In our plate washer an arm passes through a window in a steel wall, and behind the wall runs a belt-driven carriage. Spray and fingers that get through the window must not reach that carriage.

Datum: the arm's middle plane is x = 0, the wall's back face y = 0, the window's lower edge z = 0. The window spans x = ±14.5 and z = 0 to 45. The arm is 19 wide and 6 thick and moves between z = 2 and z = 43. At y = 30 stands a bracket with a slot for the arm, x = ±12 and open upward from z = -2. It has M3 threads at x = ±20, z = 23, and the tip of a screw may show at x = 18.5, z = 7. The carriage passes below, its top at z = -19.

It's a damp place with no load to speak of. 400 a year.

A shallow pan, open to the wall and at the top, fills the space between window and bracket. It is laser cut from 1.5 mm steel, folded and powder coated against the damp, which needs no tooling at 400 a year.

It is 60 mm wide, so it reaches 15.5 mm past the window on each side. Its sides and floor end 0.5 mm short of the wall, to allow for folding error. The floor's underside is at z = -14, which leaves the carriage 5 mm.

The back lies flat on the bracket and repeats its 24 mm slot, so the arm has 2.5 mm on each side. Two 3.4 mm holes take the M3 screws, and a 5 mm hole clears the screw tip. Between the floor and each side the folds leave a slit about 4 mm wide that runs the full depth. Both slits are off to the sides of the window, but spray that strikes a side runs down its inner face at x = 28.5, and the floor ends at x = 25.5, so through an open slit it would drip onto the carriage. After coating, both slits are therefore filled with neutral-cure silicone sealant over their full 29.5 mm, from inside against tape, so that none stands out at the back or hangs toward the carriage. That leaves the 0.5 mm gap at the wall, where water on the level floor, or running down a side or down the wall from the window, would drip through as well. So before the wall goes on, a 2 mm bead of the same sealant is laid along the front edges of the floor and both sides, and the wall presses it flat. The pan has no drain: it holds about 17 ml up to the slot's lower edge, and what collects there dries off through the open top. The model shows the steel alone, without the sealant.

The model, in OpenSCAD:

```openscad
// Guard. A pan behind the arm's window, which keeps spray and fingers off the carrier's drive.
// x = 0 is its middle, y = -6 the wall's back face and z = 102 the window's lower edge.

$fn = 96;
eps = 0.01;

SIDES = [-1, 1];
CLEAR_3 = 3.4;
STEEL = 1.5;
STEEL_R = 1.5;
WALL_Y = -7.5;
WALL_SPACER = 30;
WEB_Y = WALL_Y + STEEL + WALL_SPACER;
ARM_GAP = 12;
ARM_GAP_Z = 100;
GUARD_HALF = 30;
GUARD_Z = [88, 145];
GUARD_SCREW_X = 20;
GUARD_SCREW_Z = 125;
SENSOR_HOLES = 19;
ARM_Z = 136;
LIFT_SLIDE_H = 36;
LIFT_SLIDE_Z = ARM_Z - LIFT_SLIDE_H;
LIFT_SENSOR_X = 28;
LIFT_SENSOR_Z = LIFT_SLIDE_Z + 9;

z0 = GUARD_Z[0];
z1 = GUARD_Z[1];
set_back = STEEL_R + 2 * STEEL;
front = WALL_Y + STEEL + 0.5;
past = 10;  // how far a section runs on before its open ends are cut

// A rectangle with round corners.
module frame_of(x0, x1, y0, y1, radius) {
    hull()
        for (x = [x0 + radius, x1 - radius], y = [y0 + radius, y1 - radius])
            translate([x, y]) circle(radius);
}

// The section of a sheet bent round a rectangle, from its outer faces.
module bent(x0, x1, y0, y1) {
    difference() {
        frame_of(x0, x1, y0, y1, STEEL_R + STEEL);
        frame_of(x0 + STEEL, x1 - STEEL, y0 + STEEL, y1 - STEEL, STEEL_R);
    }
}

// The web and its two sides, from above.
module sides_section() {
    intersection() {
        bent(-GUARD_HALF, GUARD_HALF, front - past, WEB_Y);
        translate([-GUARD_HALF, front]) square([2 * GUARD_HALF, WEB_Y - front]);
    }
}

// The floor and the web, with y to the right and z up.
module floor_section() {
    intersection() {
        bent(front - past, WEB_Y, z0, z1 + past);
        translate([front, z0]) square([WEB_Y - front, z1 - z0]);
    }
}

// The openings in the web, with x to the right and z up.
module openings() {
    frame_of(-ARM_GAP, ARM_GAP, ARM_GAP_Z, z1 + 10, 3);
    for (s = SIDES)
        translate([s * GUARD_SCREW_X, GUARD_SCREW_Z]) circle(d = CLEAR_3);
    translate([LIFT_SENSOR_X - SENSOR_HOLES / 2, LIFT_SENSOR_Z])
        circle(d = 5);  // clears the tip of the home switch's screw
}

difference() {
    union() {
        translate([0, 0, z0 + set_back])
            linear_extrude(z1 - z0 - set_back) sides_section();
        // the sealant in the slits beside the floor, and in the gap at the wall, isn't drawn
        rotate([90, 0, 90])
            linear_extrude(2 * (GUARD_HALF - set_back), center = true) floor_section();
    }
    translate([0, WEB_Y + eps, 0])
        rotate([90, 0, 0])
            linear_extrude(STEEL + 2 * eps) openings();
}
```
